Two cameras sit inside a serving robot's hollow column, and a technician has to get at them from behind. This part closes the service opening and carries both, so that they come out together.

All positions are from the opening's centre, y up and x toward the robot's left, which is also left as seen from behind. The opening is 63 × 66 mm, in a flat aluminium wall of a column 94 mm wide with R5 edges. M3 threads are ready at (±38.5, ±26).

A depth camera stands on two posts with M3 threads in their ends, at (±26, −11). A colour camera's board has its holes at (12.5, 24.5) and (−12.5, −0.5) and stands 18.5 mm inside, on bought self-clinching M3 standoffs that need 4.2 mm holes. The cameras weigh 18 and 10 g. The outside is in view of guests and gets wiped down. 1,000 a year.

A flat cover does both jobs, and since it carries all the camera mounts, the cameras can be set up on the bench. I laser-cut it from 1.5 mm DC01 steel, which is soft enough for self-clinching standoffs. It is coated white for looks and wiping.

It measures 86 × 72 mm with R4 corners. That overlaps the opening by 11.5 mm at the sides, where the screws are, and by 3 mm above and below. It stays 4 mm inside the column's width.

Four 3.4 mm holes take the M3 screws into the column. Two more at (±26, −11) hold the depth camera's posts from outside. The two standoff holes are drilled to 4.2 mm, because the clinch depends on a close hole.

The load is under 30 g of cameras, so the sheet needs no folds.

The part in build123d (millimetres):

```python
"""Camera hatch, about the opening's centre: y is up, the outer face is z = 0 and +z points into the column."""

import math
from build123d import *

CUT = Mode.SUBTRACT
SIDES = (1, -1)  # +x is the robot's left
CLEAR = {3: 3.4, 4: 4.5, 5: 5.5, 6: 6.6, 8: 9, 10: 10.5}
STANDOFF_D = 4.2


def pair(x, y):
    return [(x, y), (-x, y)]


def four(x, y, cx=0, cy=0):
    return [(cx + i * x, cy + j * y) for j in (-1, 1) for i in SIDES]


EYE_Z = 933
HATCH_SIZE = (86, 72)
HATCH_T = 1.5
HATCH_Z = 921
HATCH_HOLES = four(38.5, 26)
STEREO_HOLES = pair(26, 0)
STEREO_Z = 910
EYE_HOLES = [(12.5, 12.5), (-12.5, -12.5)]


def rods(d, z0, z1, places=((0, 0),), mode=Mode.ADD, plane=Plane.XY, taper=0):
    """Round pins, bosses or holes from z0 to z1 over a plane."""
    with BuildSketch(plane.offset(z0)) as circles:
        with Locations(*places):
            Circle(d / 2)
    extrude(circles.sketch, abs(z1 - z0), dir=plane.z_dir * math.copysign(1, z1 - z0), taper=taper, mode=mode)


def pads(w, h, z0, z1, places=((0, 0),), r=0, mode=Mode.ADD, plane=Plane.XY, taper=0):
    """Rectangular pads or pockets from z0 to z1 over a plane, with corners r."""
    with BuildSketch(plane.offset(z0)) as shapes:
        with Locations(*places):
            if 2 * r == min(w, h):
                SlotOverall(max(w, h), min(w, h), rotation=0 if w > h else 90)
            elif r:
                RectangleRounded(w, h, r)
            else:
                Rectangle(w, h)
    extrude(shapes.sketch, abs(z1 - z0), dir=plane.z_dir * math.copysign(1, z1 - z0), taper=taper, mode=mode)


def shifted(places, x=0, y=0):
    return [(px + x, py + y) for px, py in places]


HATCH_STANDOFFS = shifted(EYE_HOLES, y=EYE_Z - HATCH_Z)

with BuildPart() as hatch:
    pads(*HATCH_SIZE, 0, HATCH_T, r=4)
    rods(CLEAR[3], 0, HATCH_T, HATCH_HOLES + shifted(STEREO_HOLES, y=STEREO_Z - HATCH_Z), CUT)
    rods(STANDOFF_D, 0, HATCH_T, HATCH_STANDOFFS, CUT)

result = hatch.part
```
